Design the hand-operated lock for the fold in a drone's arm. The fold's two halves meet at a flat face, which is the datum; outward is positive.

- The inner half has an M48 × 1.5 male thread from −26 to −14 mm.
- Both halves are 46.3 mm in diameter beside the face. On the outer half this land ends in a square shoulder at +20 mm, its edge chamfered by 0.2 mm.
- Beyond the shoulder the outer half is a plain 44 mm sleeve up to +75 mm, where a fixed ring stands.
- Locked, the part draws the faces together and carries 67 N m of bending.
- Freed, it stays on the arm, clear of everything inward of +20 mm.
- Tightened with a wet or gloved hand to about 5 N m; it must not shake loose.
- Dirt, water and sun.

4,000 are needed a year.

The thread is on one half and the shoulder on the other, so a threaded sleeve with an inward lip pulls them together. It is 52 mm long. Slid outward by 48 mm it covers +22 to +74 mm, between the shoulder and the ring.

The blank is sawn from a fluted 6061-T6 section, 55 mm across. Its sixteen flutes, 1.4 mm deep, give a wet hand its grip without milling. Turning then makes the thread, the bores and the tapered ends.

The middle bore is 46.4 mm, 0.1 mm over the lands, so the collar also holds the halves in line. The lip's bore is 44.2 mm. It bears on a ring about 0.85 mm wide, where 67 N m gives 67,000/(π × 22.6²) = 42 N/mm, or about 50 MPa. Between thread and lip the wall is thinnest under a flute at the thread's relief, 1.9 mm, and sees about 18 MPa.

A groove in the lip takes an O-ring that rubs on the sleeve and brakes the collar.

The part in CadQuery (millimetres):

```python
"""Lock collar."""

import cadquery as cq

SLEEVE_D = 44
LAND_D = 46.3
FLANGE_L = 20
THREAD_D = 48
THREAD_X = (-26, -14)
COLLAR_D, COLLAR_HALF, COLLAR_END_D, COLLAR_PLAY = 55, 26, 51.5, 0.1
FLUTES, FLUTE_W, FLUTE_DEPTH = 16, 3.6, 1.4
CORD_X = 23
CORD_GROOVE = (46.5, 1.85)


def turned(profile):
    """A solid of revolution from (radius, place along the axis) points."""
    return cq.Workplane("XZ").polyline(profile).close().revolve(360, (0, 0, 0), (0, 1, 0))


COLLAR_INSIDE = [(THREAD_D / 2 + 0.4, -COLLAR_HALF), (THREAD_D / 2, -COLLAR_HALF + 0.4), (THREAD_D / 2, THREAD_X[1]), (THREAD_D / 2 + 0.2, THREAD_X[1]), (THREAD_D / 2 + 0.2, THREAD_X[1] + 3.15),
                 ((LAND_D + COLLAR_PLAY) / 2, THREAD_X[1] + 3.15), ((LAND_D + COLLAR_PLAY) / 2, FLANGE_L), (SLEEVE_D / 2 + 0.1, FLANGE_L), (SLEEVE_D / 2 + 0.1, COLLAR_HALF)]
COLLAR_OUTSIDE = [(COLLAR_END_D / 2 - 1.5, COLLAR_HALF), (COLLAR_END_D / 2, COLLAR_HALF - 1.5), (COLLAR_END_D / 2, COLLAR_HALF - 5), (COLLAR_D / 2 + 0.5, COLLAR_HALF - 7.25),
                  (COLLAR_D / 2 + 0.5, -COLLAR_HALF + 3.25), (COLLAR_END_D / 2, -COLLAR_HALF + 1), (COLLAR_END_D / 2, -COLLAR_HALF)]


def fluted_bar():
    bar = cq.Workplane("XY", origin=(0, 0, -COLLAR_HALF)).circle(COLLAR_D / 2).extrude(2 * COLLAR_HALF)
    flutes = (
        cq.Workplane("XY", origin=(0, 0, -COLLAR_HALF))
        .polarArray(COLLAR_D / 2 - FLUTE_DEPTH + FLUTE_W / 2, 0, 360, FLUTES)
        .circle(FLUTE_W / 2)
        .extrude(2 * COLLAR_HALF)
    )
    return bar.cut(flutes)


cord_groove = (
    cq.Workplane("XY", origin=(0, 0, CORD_X - CORD_GROOVE[1] / 2))
    .circle(CORD_GROOVE[0] / 2)
    .extrude(CORD_GROOVE[1])
)

collar = fluted_bar().intersect(turned(COLLAR_INSIDE + COLLAR_OUTSIDE)).cut(cord_groove)

result = collar
```
